Between a servo motor and the steel plate on which it slides, something must fill the gap that the motor's pilot would otherwise leave, and pass on both the bolts' clamp load and the motor's heat. The motor's face is 180 mm square with its corners cut to a 230 mm circle, and has pockets between rim, ribs and bolt pads; on its axis stands a pilot of 114.3 mm diameter, 3.2 mm proud, and four M12 bolts pass through on a 200 mm circle, on the diagonals. The plate has only a 102 mm opening and moves 25 mm across the pilot, the joint must not lose its clamp load over time, and we build 3,000 motors a year.

The pilot is wider than the plate's opening, so without this part the motor would stand on its pilot and the bolts would bend the flange. I laser-cut a flat piece from 6 mm S235, which leaves 2.8 mm between pilot and plate.

It repeats the whole outline of the motor's face. With a 114.8 mm bore and four 13.5 mm holes, about 208 cm² is left to face the plate; the plate's slots and the motor's pockets make the contact smaller. Over the full area each 100 W costs 100 × 0.006 / (50 × 0.0208) = 0.6 K across the steel, and somewhat more where the heat enters through rim and ribs.

The bore has 0.5 mm of play on the pilot, so the part hangs in place while the plate goes on. It is blackened, because paint would creep under the bolts and let them go slack.

CAD program (CadQuery, mm):

```python
"""Spacer. Sits on the pilot, which is wider than the plate's opening, and leads the clamp load and the heat of the whole flange into the plate."""

from math import sqrt
import cadquery as cq

CLEAR = {2: 2.4, 2.5: 2.9, 3: 3.4, 4: 4.5, 5: 5.3, 6: 6.6, 12: 13.5}
SQUARE = 180
CORNERS_D = 230
PILOT_D = 114.3
BOLT_R = 100
PLATE_AT = 6
SPACER_BORE = PILOT_D + 0.5
BOLT_SQUARE = BOLT_R * sqrt(2)


def flange(thickness):
    corners = cq.Workplane("XY").circle(CORNERS_D / 2).extrude(thickness)
    return cq.Workplane("XY").rect(SQUARE, SQUARE).extrude(thickness).intersect(corners)


bores = (
    cq.Workplane("XY")
    .circle(SPACER_BORE / 2)
    .rarray(BOLT_SQUARE, BOLT_SQUARE, 2, 2)
    .circle(CLEAR[12] / 2)
    .extrude(PLATE_AT)
)

spacer = flange(PLATE_AT).cut(bores)

result = spacer
```
